Inside the dust bin of a small vacuum cleaner, a frame holds the filter upright between the dusty and the clean side. Measured from the middle of the opening:

- Opening: 36.8 mm high, from the bin's floor to its cover. The bin's corners are round, so near the top it is 105 mm wide at the clean face and 110 mm at the dusty face, 4 mm further forward. The walls close in by 1° downward.
- Guides at each end, from 47 mm outward, leave a slot of 4.2 mm.
- A foam tape, 4 x 2 mm, runs round the rim and is squeezed to 1.4 mm.
- Filter mat: 2 mm felt.
- Air: 4 l/s toward the clean side; 1 kPa when clogged.
- With the cover off, it is pulled up by hand. 40 mm are free on the dusty side.
- 100,000 a year.

Tape and slot set the outline: 4 mm thick, and 1.4 mm smaller than the opening all round. That makes it 34 mm high, with ends that follow the bin's round corners. ABS is stiff enough, and moulding gives this shape directly.

The mat lies in a pocket 2 mm deep on the dusty side, so the air presses it against the frame. Behind it are four windows of 21.5 x 27.6 mm. Together they open about 2,370 mm², and 4 l/s pass at 1.7 m/s.

The 2 mm bars between the windows support the mat when it clogs. Each then takes about 0.65 N and is stressed below 2 MPa, so they can stay narrow.

A tab 20 mm wide stands 7 mm out at the top, on the dusty side where there is room. It gives the fingers a hold against the grip of the tape.

CAD program (build123d, mm):

```python
"""Filter frame, lying on its clean face: y is up in the bin, z points to the dusty side. Origin in the middle of the opening, on the clean face."""

import math
from build123d import *

THIN = 1.6
DRAFT = 1
FAN_BASE_Z = 21
FOAM_FITTED = 2
BIN_X = 59
BIN_Y = (30.5, 92.5)
BIN_CORNER = 26
BIN_TOP = 63
STEP_Z = FAN_BASE_Z + THIN + FOAM_FITTED
FILTER_X, FILTER_Y, FILTER_T, MAT_T = 50, 42, 4, 2
TAPE_FITTED = 1.4
FILTER_H = BIN_TOP - STEP_Z - THIN
FILTER = Plane((0, FILTER_Y, BIN_TOP - FILTER_H / 2), x_dir=(-1, 0, 0), z_dir=(0, 1, 0)).location
UP = (Align.CENTER, Align.CENTER, Align.MIN)


def tan(degrees):
    return math.tan(math.radians(degrees))


def oblong(x0, x1, y0, y1, corner=0):
    """A rectangle between two x and two y."""
    with BuildSketch() as plan:
        with Locations(((x0 + x1) / 2, (y0 + y1) / 2)):
            RectangleRounded(abs(x1 - x0), abs(y1 - y0), corner) if corner else Rectangle(abs(x1 - x0), abs(y1 - y0))
    return plan.sketch


def tapered(plan, wide, narrow, draft=DRAFT):
    """The plan at height wide, drawn in by the draft toward height narrow."""
    face = plan.face()
    solid = Solid.extrude_taper(face if face.normal_at().Z > 0 else -face, (0, 0, abs(narrow - wide)), draft)
    return (solid if narrow > wide else solid.mirror(Plane.XY)).moved(Pos(0, 0, wide))


def bin_plan(grow=0):
    return oblong(-BIN_X - grow, BIN_X + grow, BIN_Y[0] - grow, BIN_Y[1] + grow, BIN_CORNER + grow)


def filter_slab(gap):
    """The bin's section at the filter, less a gap at floor, walls and cover."""
    with BuildPart() as slab:
        add(tapered(oblong(-BIN_X - 2, BIN_X + 2, gap - FILTER_H / 2, FILTER_H / 2 - gap), FILTER_T, 0))
        add(tapered(bin_plan(-THIN - gap + 2 * tan(DRAFT)), BIN_TOP + 2, STEP_Z).moved(FILTER.inverse()), mode=Mode.INTERSECT)
    return slab.part


high = FILTER_H - 2 * TAPE_FITTED
with BuildPart() as frame:
    add(filter_slab(TAPE_FITTED))
    add(tapered(oblong(-10, 10, high / 2 - THIN, high / 2 - 0.1), FILTER_T, FILTER_T + 7))  # pull tab
    with Locations((0, 0, FILTER_T - MAT_T)):
        Box(2 * FILTER_X - 3.6, high - 3.4, MAT_T, align=UP, mode=Mode.SUBTRACT)
    with BuildSketch():
        with GridLocations((2 * FILTER_X - 6) / 4, 0, 4, 1):
            RectangleRounded((2 * FILTER_X - 6) / 4 - 2, high - 6.4, 1.5)
    extrude(amount=FILTER_T, mode=Mode.SUBTRACT)

result = frame.part
```
